Please close the front of a beam along which two heads run, to keep fingers and dropped screws off its belts and rails. One per machine, 100 a year. Datum: beam middle x = 0 and z = 0; the columns' front faces y = 0, y rearward.

The columns span x ±700 to ±730, with M4 threads at x ±715, z ±25. The heads' carriages reach round the cover: their arms' inner faces are at z ±45, their plate is at y 10, and the heads' backs are at y −4. They pass along the whole length between the columns. Behind them the beam has a lip above and below, at z 53.5 to 56, with its front edge at y 22. A 25 mm pot magnet, 40 N, stands at x 0, z 14 with its face at y 0.

With the heads in place, the cover must come out lengthwise. Notches in the columns allow for this, at z 33.5 to 43.5 above and below, 11 mm deep.

The magnet asks for steel, and the narrow gap asks for a thin, stiff section. I use 1.5 mm sheet, cut by laser, with a return bent along each long edge, then powder coated.

The cover is 85 mm high, which leaves 2.5 mm to each carriage arm. Its front face stands at y −1.5, 2.5 mm from the heads' backs. The returns are 9.5 mm deep overall and end at y 8, 2 mm short of the carriage plate. They stiffen the long span; the magnet holds its middle, where a bow of 2.5 mm would touch a head.

At 1,460 mm it laps both columns fully. The returns stop at x ±699, so the ends lie flat on the columns' faces. When the cover is drawn out sideways, the returns pass through the notches. Four 5.5 mm holes on M4 screws give 0.75 mm all round to centre it between the arms.

The cover alone does not keep fingers or dropped screws out. Between each return and the beam's lip a slot 18 mm across stays open, and no fixed sheet can close it, since the carriages sweep through it. So I ask for two things from others, both to be fitted before the machine runs. From the lead engineer, an interlocked guard round the heads' whole travel, which stops them before a hand can reach either slot. From the beam's designer, a strip brush 1,400 mm long on the beam's top, whose bristles reach 24 mm forward from the lip, over the carriage arms and the upper slot, to stop the screws. They end at y −2, just past the cover's face and 2 mm short of the heads' backs.

The model, in build123d, is of the cover alone:

```python
"""Beam cover. Here y 0 is its front face, 1.5 mm in front of the columns' faces."""

from build123d import *

CLEARANCE = {3: 3.4, 4: 4.5, 5: 5.5, 8: 9}  # ISO 273, medium
SHEET = 1.5
SIDES = (-1, 1)  # left, right


def grid(first, second):
    return [(a, b) for a in first for b in second]


def about(half, middle=0):
    return middle - half, middle + half


BASE_W = 1400
BEAM_COVER_H, BEAM_COVER_RETURN, BEAM_COVER_SCREWS = 85, 9.5, about(25)
COLUMN_T = 30


def way(side):
    """The unit vector of "+X", "-Y" and so on."""
    return tuple(int(side[0] + "1") * (axis == side[1]) for axis in "XYZ")


def on(side, level, spots=((0, 0),)):
    """Places on the face at that level which looks toward side; spots give the other two coordinates, in x, y, z order."""
    k = "XYZ".index(side[1])
    return [Plane((*spot[:k], level, *spot[k:]), x_dir=way("+Y" if k == 0 else "+X"), z_dir=way(side)).location for spot in spots]


def block(x, y, z, mode=Mode.ADD):
    """A box between two values on each axis."""
    with Locations((min(x), min(y), min(z))):
        Box(*(max(span) - min(span) for span in (x, y, z)), align=Align.MIN, mode=mode)


def drill(places, d, depth):
    with Locations(*places):
        Cylinder(d / 2, depth, align=(Align.CENTER, Align.CENTER, Align.MAX), mode=Mode.SUBTRACT)


def profile(plane, corners):
    """A sketch through corners; a third number rounds that corner."""
    with BuildSketch(plane) as outline:
        Polygon(*(corner[:2] for corner in corners), align=None)
        for u, v, radius in (corner for corner in corners if len(corner) == 3):
            fillet(outline.vertices().sort_by_distance((u, v, 0))[0], radius)
    return outline.sketch


def folded(plane, corners, t=SHEET, radius=None):
    """The section of a bent sheet: corners trace one face, and the metal lies to their left."""
    radius = radius or t
    line = [Vector(corner) for corner in corners]
    lefts = [Vector(0, 0, 1).cross(b - a).normalized() for a, b in zip(line, line[1:])]
    near, far = [corners[0]], [tuple(line[0] + lefts[0] * t)[:2]]
    for p, a, b in zip(line[1:], lefts, lefts[1:]):
        q, outside = p + (a + b) * (t / (1 + a.dot(b))), a.cross(b).Z > 0
        near.append((p.X, p.Y, radius + t * outside))
        far.append((q.X, q.Y, radius + t * (not outside)))
    return profile(plane, [*near, corners[-1], tuple(line[-1] + lefts[-1] * t)[:2], *reversed(far)])


half, length = BEAM_COVER_H / 2, BASE_W / 2 + COLUMN_T
with BuildPart() as cover:
    extrude(folded(Plane.YZ, [(BEAM_COVER_RETURN, half), (0, half), (0, -half), (BEAM_COVER_RETURN, -half)]), length, both=True)
    for s, v in grid(SIDES, SIDES):  # the returns end at the columns
        block((s * (BASE_W / 2 - 1), s * length), (0, BEAM_COVER_RETURN), (v * (half - 4), v * half), Mode.SUBTRACT)
    drill(on("-Y", 0, grid(about((BASE_W + COLUMN_T) / 2), BEAM_COVER_SCREWS)), CLEARANCE[5], SHEET)

result = cover.part
```
